A robot's vertical axis is driven by a motor beside it. This gear takes the motor's torque to the hollow input shaft of a reducer. Heights count upward from the end face of that shaft.

- Shaft: 149.94 mm outside, 118 mm bore, with eight M6 threads on a 134 mm circle in its end face.
- A fixed sleeve of 110 mm diameter passes through the shaft and the gear.
- Driving pinion: 24 teeth, module 2, 20°, each tooth thinned by 0.1 mm. Its axis is 180 mm away, and its teeth reach from −4 to +17 mm.
- Pinion torque: 24 Nm rated, 60 Nm peak, reversing, at up to 3,800 rpm.
- Room: 168 mm radius, from −12 to +22 mm, in an oil bath.
- The tooth flanks cannot be ground after hardening.
- 1,500 a year.

The 180 mm centre distance leaves a pitch radius of 156 mm, hence 156 teeth of module 2 and a ratio of 6.5:1.

At peak the teeth carry 60/0.024 = 2.5 kN. An 18 mm face keeps the root stress near 150 MPa and stays within the pinion's length. The gear is turned from 16MnCr5, hobbed and case-hardened. Hardening moves the flanks a little and they stay unground, so each tooth is cut 0.1 mm thin. With the pinion's own thinning that makes 0.2 mm of backlash.

A recess of 150 mm, 3 mm deep and ground after hardening, centres the gear on the shaft. Eight M6 screws pass through an 11 mm web. At the peak of 390 Nm each carries about 730 N across it. The web lies 4 mm below the top of the rim, so the heads end 5 mm under the ceiling. The 118 mm bore clears the fixed sleeve by 4 mm all round.

CAD program (CadQuery, mm):

```python
"""Wheel 1. z = 0 is its lower face, 3 mm below the end face of the shaft; WHEEL_1_SEAT is the height of that lower face above the robot's floor."""

import math
import cadquery as cq

LEAD = 0.8  # lead-in chamfer of seats and spigots
CLEARANCE = {6: 6.6}

MODULE = 2
TEETH = 156
END = 18
BACKLASH = 0.1  # taken off each tooth, as it comes from the quench
ANGLE = math.radians(20)

R = MODULE * TEETH / 2
TIP = R + MODULE
ROOT = TIP - 2.25 * MODULE
BASE = R * math.cos(ANGLE)
WHEEL_1_SEAT = 364
INPUT_1 = (118, 150)  # the hollow input shaft of gearbox 1


def polar(r, angle):
    return (r * math.cos(math.radians(angle)), r * math.sin(math.radians(angle)))


def half(r):
    """Half the angle that a tooth spans at radius r, in degrees."""
    thick = MODULE * math.pi / 2 - BACKLASH
    roll = math.acos(BASE / r)
    return math.degrees(thick / (2 * R) + math.tan(ANGLE) - ANGLE - math.tan(roll) + roll)


def teeth():
    """The outline of involute teeth, the first on +x."""
    middle = (ROOT + TIP) / 2
    outline = cq.Workplane("XY").moveTo(*polar(ROOT, -half(ROOT)))
    for k in range(TEETH):
        at = 360 * k / TEETH
        if k:
            outline = outline.lineTo(*polar(ROOT, at - half(ROOT)))
        outline = (
            outline.threePointArc(polar(middle, at - half(middle)), polar(TIP, at - half(TIP)))
            .lineTo(*polar(TIP, at + half(TIP)))
            .threePointArc(polar(middle, at + half(middle)), polar(ROOT, at + half(ROOT)))
        )
    return outline.close()


# bore, seat of the shaft and dished upper face
seat = INPUT_1[1] / 2
opening = (
    cq.Workplane("XZ")
    .polyline([
        (0, 0), (seat + LEAD, 0), (seat, LEAD), (seat, 3), (INPUT_1[0] / 2, 3),
        (INPUT_1[0] / 2, 14), (134, 14), (140, END), (0, END),
    ])
    .close()
    .revolve(360, (0, 0, 0), (0, 1, 0))
)

screw_holes = cq.Workplane("XY").polarArray(67, 0, 360, 8).circle(CLEARANCE[6] / 2).extrude(END)

result = teeth().extrude(END).cut(opening).cut(screw_holes)
```
